A mower's deck lift has ten pinned joints, all to be served by one part.

- Each joint is a fork of two 3 mm plates with 21 mm between them and 10.3 mm holes or slots. A 20 mm wide eye with a 10 mm bore sits in the middle.
- The heaviest loaded joint carries 2.6 kN across the pin.
- The joints swing by about 20 degrees, seldom and slowly.
- A dealer must be able to take the part out with hand tools and put it back. It must not work loose through vibration from the blade.
- Wet grass and dust all round.
- 3,000 a year.

One pin for all joints has to suit the tightest bore, so the shank is 9.88 mm for a 10 mm eye. I turn it from C45, tumble it and zinc plate it.

The fork measures 27 mm over its plates. A 15 mm head, 3 thick, stops one side. On the other a groove 27.9 mm from the head, 8 mm across and 1.05 wide, takes a standard DIN 6799 clip. That leaves 0.9 mm of end play, and the clip comes off with pliers. A further 3 mm of shank backs the groove, and its tip is chamfered by 0.8 to find the holes.

At 2.6 kN the two shear planes see 17 MPa. Each plate's half acts about 7 mm from the middle of the half-eye that it balances, which bends the pin to 96 MPa. Both are low for C45.

The part in build123d (millimetres):

```python
"""Clevis pin."""

from build123d import *

PLATE = 3
FORK = 21
PIN_D = 10
PIN_HEAD_D = 15
PIN_HEAD_T = 3
PIN_GROOVE_D = 8
PIN_GROOVE_W = 1.05
PIN_GRIP = FORK + 2 * PLATE + 0.9
PLAY = 0.12
Z = Vector(0, 0, 1)
UP = (Align.CENTER, Align.CENTER, Align.MIN)
DOWN = (Align.CENTER, Align.CENTER, Align.MAX)


def bush(d, bore, length, edge=0.5):
    """A plain turned ring from z = 0."""
    with BuildPart() as ring:
        with BuildSketch():
            Circle(d / 2)
            Circle(bore / 2, mode=Mode.SUBTRACT)
        extrude(amount=length)
        if edge:
            chamfer(ring.edges().filter_by(GeomType.CIRCLE), edge)
    return ring.part


PIN_L = PIN_GRIP + PIN_GROOVE_W + 3

with BuildPart() as pin:
    Cylinder(PIN_HEAD_D / 2, PIN_HEAD_T, align=UP)
    Cylinder((PIN_D - PLAY) / 2, PIN_L, align=DOWN)
    chamfer(pin.edges().sort_by(Axis.Z)[0], 0.8)
    add(Pos(Z * -(PIN_GRIP + PIN_GROOVE_W)) * bush(PIN_HEAD_D, PIN_GROOVE_D, PIN_GROOVE_W, 0), mode=Mode.SUBTRACT)

result = pin.part
```
